A cable connector's contact is pushed into its housing once and must then lock there; this piece, fixed round the contact, does the locking. Measured from the front of its seat, which is Ø5.1 mm and 6 mm long between ramps up to Ø5.4, the housing has a ledge at 5.2 mm when the contact is home, with a throat of Ø6.5 behind it and a chamber of Ø7.5 in front. The sleeve's body must follow the contact through a Ø5.6 bore, its catches must pass the throat without lasting bend and then hold a 40 N tug toward the cable, and 2,000,000 are needed a year.

The seat leaves 0.15 mm a side, so the sleeve is 0.15 mm strip of 301 spring steel and ends flush at Ø5.4. It is stamped, curled round the contact until its edges butt, and laser-welded across the seam, which lies in a web between two barbs.

Six barbs, 1.35 mm wide, flare at 14.5° to Ø7.1 over their tips. They overlap the ledge by 0.32 mm a side and stop about 0.5 mm in front of it, so they can open before they are loaded.

The throat meets the corners of each flat tip first and folds the barb by 0.39 mm. At 3.6 mm long the strain is 1.5 × 0.15 × 0.39 / 3.6² = 0.7%, about the limit for springing back. At 3 mm it would be 1.0%.

Each barb lies in a window with 0.18 mm of clearance, so it can fold without rubbing. A 40 N tug puts 40 / (6 × 1.35 × 0.15) = 33 MPa on the ledge.

The model, in CadQuery:

```python
"""Retaining sleeve."""

from math import cos, radians, sin
import cadquery as cq

SEAT_D = 5.1
SLEEVE_L, SLEEVE_T, SLEEVE_WRAP = 6, 0.15, 359.7
BARBS, BARB_W, BARB_GAP = 6, 1.35, 0.18
BARB_X, BARB_L, BARB_ANGLE = 1.2, 3.6, 14.5


def turned(profile, angle=360, middle=180):
    """A profile revolved about X; middle is counted from +Y toward +Z."""
    return (
        cq.Workplane("XY")
        .polyline(profile)
        .close()
        .revolve(angle, (0, 0, 0), (1, 0, 0))
        .rotate((0, 0, 0), (1, 0, 0), middle - angle / 2)
    )


def around(shape, count):
    """A circular pattern about X."""
    return [shape.rotate((0, 0, 0), (1, 0, 0), 360 * i / count) for i in range(count)]


def wall(line, thickness):
    """The profile of a strip that lies inside the line."""
    return line + [(x, r - thickness) for x, r in reversed(line)]


def barb(r):
    """A barb that flares from the sleeve's outside at r."""
    tip = (BARB_X + BARB_L * cos(radians(BARB_ANGLE)), r + BARB_L * sin(radians(BARB_ANGLE)))
    return (
        cq.Workplane("XY")
        .polyline(wall([(BARB_X - 0.3, r), (BARB_X, r), tip], SLEEVE_T))
        .close()
        .extrude(BARB_W / 2, both=True)
    )


def barb_window(r):
    return (
        cq.Workplane("XY")
        .box(BARB_L + 0.25 + BARB_GAP, 1, BARB_W + 2 * BARB_GAP, centered=(False, True, True))
        .translate((BARB_X - 0.25, r, 0))
    )


r = SEAT_D / 2 + SLEEVE_T
sleeve = turned(wall([(0, r), (SLEEVE_L, r)], SLEEVE_T), SLEEVE_WRAP, 270)
for window in around(barb_window(r), BARBS):
    sleeve = sleeve.cut(window)
for tab in around(barb(r - SLEEVE_T / 5), BARBS):
    sleeve = sleeve.union(tab)

result = sleeve
```
